Behind the calf, each strap of a knee brace carries a foam pad whose cut edge would fray and pull away from its stitches. The pad is 4 mm thick and 56 mm wide with 12 mm corners, and is bent through 122° with its outer face at 55 mm radius; the 38 mm strap runs along the middle of that face. Design the edging that reinforces the pad and lets it be sewn to the strap. A narrow keeper also bridges the strap, centred 10° in from one end of the pad, and its two feet, 7 mm along the strap and reaching from 23 to 27 mm either side of the centreline, need something firm to be stitched to. The edging flexes with the strap and gets washed. Ten a year.

Foam tears at a stitch line, so the stitches need tape under them. I lay a frame of 1 mm tape round the pad's outer face, following its outline and its 12 mm corners.

The frame is 5 mm wide. That takes it from 23 to 28 mm off the centreline, so the keeper's feet land on tape, all but a sliver: toward the pad's end, where the 12 mm corner draws the edge in to 26.5 mm, each foot's outer corner overhangs by 0.5 mm. A stitch line down the middle of the foot, 25 mm off the centreline, stays on tape. Inside the frame the foam stays uncovered and soft. The inner corners are 7 mm, which keeps the width even round the bend.

The tape is cut flat and laid over a form at 55 mm radius, to match the curved pad's outer face. Cutting and sewing need no tooling beyond that form.

The part in build123d (millimetres):

```python
"""Calf pad binding."""

import math
from build123d import *

CALF_STRAP_R = 56
PAD, PAD_WIDTH, PAD_CORNER, BINDING, BINDING_WIDTH = 4, 56, 12, 1, 5
CALF_PAD = (18, 140)


def polar(r, angle):
    return r * math.cos(math.radians(angle)), r * math.sin(math.radians(angle))


def course(pegs, start, end, tail=0):
    """The way of a band round (x, y, radius) pegs, positive anticlockwise, from one angle on the first to one on the last: (x, y, heading, length, radius) legs."""
    headings = [start + math.copysign(90, pegs[0][2])]
    for a, b in zip(pegs, pegs[1:]):
        headings.append(math.degrees(math.atan2(b[1] - a[1], b[0] - a[0]) - math.asin((b[2] - a[2]) / math.dist(a[:2], b[:2]))))
    headings.append(end + math.copysign(90, pegs[-1][2]))
    touch = lambda peg, heading: tuple(c + v for c, v in zip(peg, polar(peg[2], heading - 90)))
    legs = []
    for k, peg in enumerate(pegs):
        sweep = (headings[k + 1] - headings[k]) * math.copysign(1, peg[2]) % 360
        legs.append((*touch(peg, headings[k]), headings[k], abs(peg[2]) * math.radians(sweep), peg[2]))
        leave = touch(peg, headings[k + 1])
        run = math.dist(leave, touch(pegs[k + 1], headings[k + 1])) if k + 1 < len(pegs) else tail
        if run:
            legs.append((*leave, headings[k + 1], run, 0))
    return legs


def length_of(legs):
    return sum(leg[3] for leg in legs)


def along(legs, s, left=0):
    """The point s along a course, and so far to its left."""
    for x, y, heading, run, r in legs:
        if s <= run + 1e-9:
            break
        s -= run
    steps = [polar(r, heading + 90), polar(left - r, heading + 90 + math.degrees(s / r))] if r else [polar(s, heading), polar(left, heading + 90)]
    return x + steps[0][0] + steps[1][0], y + steps[0][1] + steps[1][1]


def band(legs, thick):
    """The section of a band whose middle follows a course."""
    with BuildSketch() as section:
        with BuildLine():
            for side in (-thick / 2, thick / 2):
                for leg in legs:
                    points = [along([leg], leg[3] * f, side) for f in (0, 0.5, 1)]
                    ThreePointArc(*points) if leg[4] else Line(points[0], points[2])
            for s in (0, length_of(legs)):
                Line(along(legs, s, -thick / 2), along(legs, s, thick / 2))
        make_face()
    return section.sketch


def end_corners(part, legs, s, width):
    """The two edges across a band's thickness at one of its ends."""
    return [part.edges().sort_by(lambda e: (e.center() - Vector(*along(legs, s), z)).length)[0] for z in (-width / 2, width / 2)]


def annulus(bore, outside):
    with BuildSketch() as flat:
        Circle(outside / 2)
        Circle(bore / 2, mode=Mode.SUBTRACT)
    return flat.sketch


def soft_piece(legs, thick, width, corner):
    """A pad or tab, bent along a course, with round corners."""
    with BuildPart() as part:
        extrude(band(legs, thick), width / 2, both=True)
        fillet([e for s in (0, length_of(legs)) for e in end_corners(part, legs, s, width)], corner)
    return part.part


def arc(r, begin, end):
    return course([(0, 0, r)], begin, end)


def binding(r, begin, end):
    """The tape that is sewn round a pad's edge."""
    inset = math.degrees(BINDING_WIDTH / r)
    with BuildPart() as part:
        add(soft_piece(arc(r, begin, end), PAD, PAD_WIDTH, PAD_CORNER))
        add(soft_piece(arc(r, begin + inset, end - inset), PAD, PAD_WIDTH - 2 * BINDING_WIDTH, PAD_CORNER - BINDING_WIDTH), mode=Mode.SUBTRACT)
        extrude(annulus(2 * r - BINDING, 2 * r + BINDING), PAD_WIDTH, both=True, mode=Mode.INTERSECT)
    return part.part


CALF_BINDING = (CALF_STRAP_R - BINDING / 2, -CALF_PAD[1], -CALF_PAD[0])

result = binding(*CALF_BINDING)
```
